In the lid of a small centrifuge, a flat steel striker hangs down into the lock, and one part must trap it there. Taking the striker's centre as datum, it is 2 mm thick and 12 mm long from front to back, and its head juts backward, with a level underside from 6 to 12.5 mm behind the datum. Four bosses in the lid end level with that underside, at x ±11, 7 mm behind, and x ±30, 13 mm behind; they take 2.2 mm tapping screws with 4.2 mm heads. A tug on the locked lid pulls the striker down with 53 N, the deck passes 5.1 mm below the bosses at 19 mm behind the datum, and 3,000 sets a year are built.

The striker's head simply rests on this plate, so the striker needs no screw of its own. I mould the plate in polycarbonate, 3.5 mm thick, with 1 degree of draft.

A notch 2.3 mm wide, open to the front, lets the blade through and ends 6.25 mm behind the datum. The head bears on the material behind it. Because the pull acts in front of that edge, the striker tips and can load the edge with twice the 53 N.

Between the inner screws, 22 mm apart, this bends a section of 8.75 x 3.5 mm: 106 x 22 / 4 / 17.9 = 33 MPa, about half of the material's yield. That sum leaves out the notch's two inner corners. If they were sharp, the stress there could more than double and reach yield, and polycarbonate cracks from such corners. So they have a radius of 1 mm, and the last 3 mm of the notch widen to 3.3 mm, so that the blade clears them by 0.17 mm. In front of that the notch stays 2.3 mm wide, to steady the blade sideways.

A rounded corner still raises the stress, and I allow for a doubling. In return, the plate runs on to the outer screws, which the sum also leaves out and which takes about 30% off the bending: 2 x 33 x 0.7 = 46 MPa, about 70% of yield.

The outline is a shallow bow that follows the four bosses. Counterbores 1 mm deep sink the screw heads partly, which gives them more room over the deck.

The model, in build123d:

```python
"""Keeper. The clear plate that traps the striker in the lid.

Its underside lies on z = 0 and y runs to the back; the striker's centre is at x = 0, y = -122.
"""

from build123d import *

DRAFT = 1
KEEPER_T = 3.5
KEEPER_SCREWS = [(-30, -109), (-11, -115), (11, -115), (30, -109)]
LOCK_Y = -122
STRIKER_W = 12
STRIKER_T = 2
FLIP = Rot(180, 0, 0)

with BuildPart() as keeper:
    with BuildSketch(Plane.XY.offset(KEEPER_T)) as plan:
        with BuildLine():
            ThreePointArc((-41, -117), (0, -122.5), (41, -117))
            ThreePointArc((-41, -101), (0, -107), (41, -101))
            for x in (-41, 41):
                Line((x, -117), (x, -101))
        make_face()
        fillet(plan.vertices(), 3)
        with Locations((0, LOCK_Y)):
            Rectangle(STRIKER_T + 0.3, STRIKER_W - 2, mode=Mode.SUBTRACT)
        with Locations((0, LOCK_Y + STRIKER_W / 2 + 0.25)):  # the notch's end, wider so that its round corners clear the blade
            RectangleRounded(STRIKER_T + 1.3, 3, 1, align=(Align.CENTER, Align.MAX), mode=Mode.SUBTRACT)
    extrude(amount=KEEPER_T, dir=(0, 0, -1), taper=DRAFT)
    with Locations([Pos(p) * FLIP for p in KEEPER_SCREWS]):
        CounterBoreHole(1.2, 2.3, 1)

result = keeper.part
```
